Two unscreened 4160 V leads, 26 mm in diameter, pass under an earthed steel shelf in a substation's cable compartment and need a hold halfway; this is the upper half of that hold, one per substation and 40 a year. The leads run level and parallel, 55 mm to each side of an 11 mm hole in the 3 mm shelf, with their axes 80 mm below its underside, and a lower half, 20 mm thick with an M10 thread under the hole, closes on them at axis level. The leads must stay at least 50 mm from the shelf, and a short circuit on the output drives them apart with about 90 N each (0.2 × 12² × 0.866/0.11 = 227 N/m over 0.41 m).

This half has two jobs: it is a spacer down from the shelf and the upper jaw of a clamp. A single block does both. It is 80 mm high, so it fills the distance from the shelf to the leads' axes and leaves 80 − 13 = 67 mm between lead and steel.

It touches two phases and earthed metal, so it is glass-polyester laminate, routed from 20 mm sheet; one piece a substation would never pay for a mould.

The two seats are cut 0.25 mm shallower than half a lead. With a matching lower half the leads are squeezed by 0.5 mm and can't slide. The block is 190 mm wide, which leaves 27 mm of laminate outside each seat against the 90 N that pushes the leads apart.

One 11 mm hole runs down the middle through the full height. A single long glass-epoxy bolt from above the shelf then hangs the block and closes the clamp, and it presses both leads equally because it stands midway between them. It must not be a steel one, which would bring earthed metal to 55 − 13 − 5 = 37 mm from each lead.

The model, in build123d:

```python
"""Lead hanger. The upper half of a twin cleat under the shelf."""

from itertools import pairwise
from build123d import *

CLEAT_T = 20
CABLE_X = (350, 460, 570)
CLEAT_END = 40
CLEAT_GRIP = 0.5
CAP_BOLTS = [sum(pair) / 2 for pair in pairwise(CABLE_X)]
LV_CABLE = 26
HANGER_AT = (CAP_BOLTS[1], 3020)
OUTGOING_Z = 940
SHELF_Z = 1320
LV_PASS = ([240, *CABLE_X], OUTGOING_Z + 300)
CLEAR = {5: 5.5, 6: 6.6, 8: 9, 10: 11, 12: 13.5, 16: 17.5, 20: 22}  # clearance holes
Y = Vector(0, 1, 0)
UP = (Align.CENTER, Align.CENTER, Align.MIN)


def rod(d, way, length, *starts, mode=Mode.ADD):
    """A cylinder from each start along way."""
    with Locations(*(Plane(start, z_dir=way).location for start in starts)):
        Cylinder(d / 2, length, align=UP, mode=mode)


def drill(d, way, depth, *starts):
    rod(d, way, depth, *starts, mode=Mode.SUBTRACT)


def cleat_half(leads, height, corner=0, end=CLEAT_END):
    """Laminate with a seat for each lead (x, diameter); y = 0 on the split."""
    with BuildSketch() as sketch:
        Rectangle(2 * (max(leads)[0] + end), height, align=(Align.CENTER, Align.MIN))
        if corner:
            fillet(sketch.vertices().group_by(Axis.Y)[-1], corner)
        for x, cable in leads:
            with Locations((x, -CLEAT_GRIP / 2)):
                Circle(cable / 2, mode=Mode.SUBTRACT)
    return sketch.sketch


HANGER_LEADS, HANGER_H = [(x - HANGER_AT[0], LV_CABLE) for x in CABLE_X[1:]], SHELF_Z - LV_PASS[1]
leads = HANGER_LEADS
bolts = [0]
hole = CLEAR[10]
height = HANGER_H
corner = 0

with BuildPart() as part:
    extrude(cleat_half(leads, height, corner), CLEAT_T / 2, both=True)
    drill(hole, Y, height, *((x, 0, 0) for x in bolts))

result = part.part
```
